Please design the stem that turns a butterfly valve's disc through 90° and holds its upper end against pressure. Heights are from the pipe axis.

The disc has a 13 mm square hole with 2 mm corner radii from 11 to 37.6 mm, then a 16 mm round bore to its hub face at 49.25. Above it the stem passes a 15 mm hole in the rubber seat, which must not be cut. Bushes of 16 mm bore lie at 59 to 74 and 137 to 152. From there up the housing bore is 20 mm; a 17 x 2 O-ring seals in it at 158. A 2 mm plate with a 16.5 mm slot, slid on from the side, lies with its underside at 163 and must keep the stem in. The drive's 14 mm square socket begins at 173 and is 15 deep; ISO 5211 lets the stem stand at most 16 above the valve's top face at 170.

Loads: 127 Nm if the disc jams, 6.7 kN sideways at the hub, 16 bar from below. With the drive off, a fitter must see how the disc stands. Water and glycol may reach it. Quantity: 3,000 a year.

Torque and side load meet in a 16 mm shaft that may get wet. I choose stainless 420, turned, milled, hardened to 30 HRC and ground. It yields near 750 MPa.

The lower square is 12.9 mm across, for 0.1 mm play. At 127 Nm its shear is 127,000 / (0.208 × 12.9³) = 284 MPa, or about 490 MPa equivalent. At the hub face, bending is 6,650 × 17.25 / 398 = 288 MPa, and about 400 with the torsion.

Above the bushes a 19.8 mm collar carries the O-ring groove. Its 17 mm root leaves 1.5 mm for the 2 mm cord. The collar ends 0.4 mm under the slotted plate, and a 16 mm neck passes through the slot, so pressure cannot drive the stem out.

The top square is 13.9 mm and ends at 186 mm. Sloped lead-ins of 30° help it into the socket and ease the lower square's shoulder through the rubber. A groove 2.5 mm wide across the top end lies parallel to the disc.

CAD program (FreeCAD, mm):

```python
"""Upper stem."""

import math

import FreeCAD as App
import Part
from FreeCAD import Vector

TOP = 170
F05_SQUARE = 14
F05_STEM = 16
STEM_D = 16
STEM_BORE = 20
DISC_SQUARE = 13
SQUARE_Z = (11, 38)
LEAD_IN = 30
STEM_TIP = 12.3
STEM_MARK = (2.5, 1)  # groove in the stem's end, parallel to the disc
RETAINER_Z = 163
PLAY, SQUARE_PLAY = 0.05, 0.1  # these come off the shafts
END_PLAY = 0.4
STEM_GROOVE, GROOVE_W = (17, 156.5), 3  # root diameter and lower flank
UPPER_STEM = (SQUARE_Z[0] + 1, (STEM_D - PLAY, 153), (19.8, RETAINER_Z - END_PLAY), (STEM_D, RETAINER_Z + 2.8), (18, TOP + F05_STEM))


def revolved(points):
    outline = Part.makePolygon([Vector(r, 0, z) for r, z in [*points, points[0]]])
    return Part.Face(outline).revolve(Vector(0, 0, 0), Vector(0, 0, 1), 360)


def ring(bore, outside, z0, z1):
    return revolved([(bore / 2, z0), (outside / 2, z0), (outside / 2, z1), (bore / 2, z1)])


def prism(width, length, z0, z1, draft=0):
    foot = oblong(width, length, z0)
    if draft:
        growth = -2 * abs(z1 - z0) * math.tan(math.radians(draft))
        return Part.makeLoft([foot, oblong(width + growth, length + growth, z1)], True, True)
    return Part.Face(foot).extrude(Vector(0, 0, z1 - z0))


def oblong(width, length, z):
    x, y = width / 2, length / 2
    return Part.makePolygon([Vector(-x, -y, z), Vector(x, -y, z), Vector(x, y, z), Vector(-x, y, z), Vector(-x, -y, z)])


def shaft_outline(steps, foot=(0.5, 0.5), edge=0.5):
    """Radius and height along a stepped shaft with chamfered ends; foot is the lower chamfer, deep and long."""
    z, points = steps[0], []
    for d, top in steps[1:]:
        points += [(d / 2, z), (d / 2, top)]
        z = top
    (r0, z0), (r1, z1) = points[0], points[-1]
    return [(r0 - foot[0], z0), (r0, z0 + foot[1]), *points[1:-1], (r1, z1 - edge), (r1 - edge, z1)]


def shaft(steps, **ends):
    return revolved([(0, steps[0]), *shaft_outline(steps, **ends), (0, steps[-1][1])])


def flats(square, z0, z1):
    """What is milled off a shaft to leave a square."""
    return prism(40, 40, z0, z1).cut(prism(square - SQUARE_PLAY, square - SQUARE_PLAY, z0, z1))


def ramps(square, z0, z1):
    """What is milled off a shaft to leave four lead-ins, which rise from that square at z0 toward z1."""
    return prism(40, 40, z0, z1).cut(prism(square, square, z0, z1, -LEAD_IN))


end = TOP + F05_STEM
stem = shaft(UPPER_STEM)
stem = stem.cut(ring(STEM_GROOVE[0], STEM_BORE, STEM_GROOVE[1], STEM_GROOVE[1] + GROOVE_W))
stem = stem.cut(flats(DISC_SQUARE, *SQUARE_Z))
stem = stem.cut(flats(F05_SQUARE, TOP, end))
stem = stem.cut(ramps(DISC_SQUARE - SQUARE_PLAY, SQUARE_Z[1], SQUARE_Z[1] + 3))  # ease it through the seat
stem = stem.cut(ramps(STEM_TIP, end, end - 3))  # find the actuator's socket
stem = stem.cut(prism(STEM_MARK[0], STEM_BORE, end - STEM_MARK[1], end))

result = stem
Part.show(result)
```
